This part closes one long edge of an open robot tub and is the seat for the user's flat equipment plate. With the tub's centre in plan as datum, the side wall's outer face is at x = 188; the wall is 4.76 mm thick and leaves the part unsupported over lengths of 112 mm. The tub's end walls have their outer faces at y = ±437, and their top edges run inward as far as x = 95. The equipment is held by M6 screws at (168, ±402). Cable clips hang below on M2.5 screws at x = 169, y = ±90 and ±297. Nothing may stand above the seat. It carries 447 N, doubled in bumps, outdoors. Two go into each of 100 tubs a year.

The seat must be flat and weldable to the wall's edge, so it is a strip of aluminium 5052, 4.76 mm thick and 42 mm wide, laser-cut and then drilled. If the whole 893 N of a bump stood in the middle of one free span, the stress would be 893 x 112.5 / 4 / (42 x 4.76² / 6) = 158 MPa, below the yield of about 190.

At both ends the strip widens to 92 mm, reaching x = 96. There it lies along the end wall's top edge and braces the tub's corner when it is welded down. The 8.7 mm holes take M6 clinch nuts from below, which give steel threads in soft plate. The clip holes are countersunk, so that the screw heads lie flush with the seat.

The model, in build123d:

```python
"""Top rail. The left one, where it lies in plan."""

from build123d import *

TUB_HALF_W = 188
PLATE_T = 4.76
RAIL_HALF_L, RAIL_W = 442, 42
GUSSET_W, GUSSET_START, GUSSET_END = 92, 365, 416
DECK_HOLE_X, DECK_HOLE_Y = 168, (-402, 402)  # in the corners, beyond the ends of the harness
DECK_HOLE = 8.7
CLIP_X, CLIP_Y, CLIP_HOLE, CLIP_HEAD = 169, (-297, -90, 90, 297), 2.9, 5.6

inner, gusset = TUB_HALF_W - RAIL_W, TUB_HALF_W - GUSSET_W
with BuildPart() as rail:
    with BuildSketch() as outline:
        half = [(TUB_HALF_W, RAIL_HALF_L), (gusset, RAIL_HALF_L), (gusset, GUSSET_END), (inner, GUSSET_START)]
        Polygon(*half, *[(x, -y) for x, y in half[::-1]], align=None)
        fillet(outline.vertices().group_by(Axis.X)[1], 20)
        fillet(outline.vertices().group_by(Axis.X)[0], 12)
    extrude(amount=PLATE_T)
    with Locations(*[(DECK_HOLE_X, y, PLATE_T) for y in DECK_HOLE_Y]):
        Hole(DECK_HOLE / 2)
    with Locations(*[(CLIP_X, y, PLATE_T) for y in CLIP_Y]):
        CounterSinkHole(CLIP_HOLE / 2, CLIP_HEAD / 2, counter_sink_angle=90)

result = rail.part
```
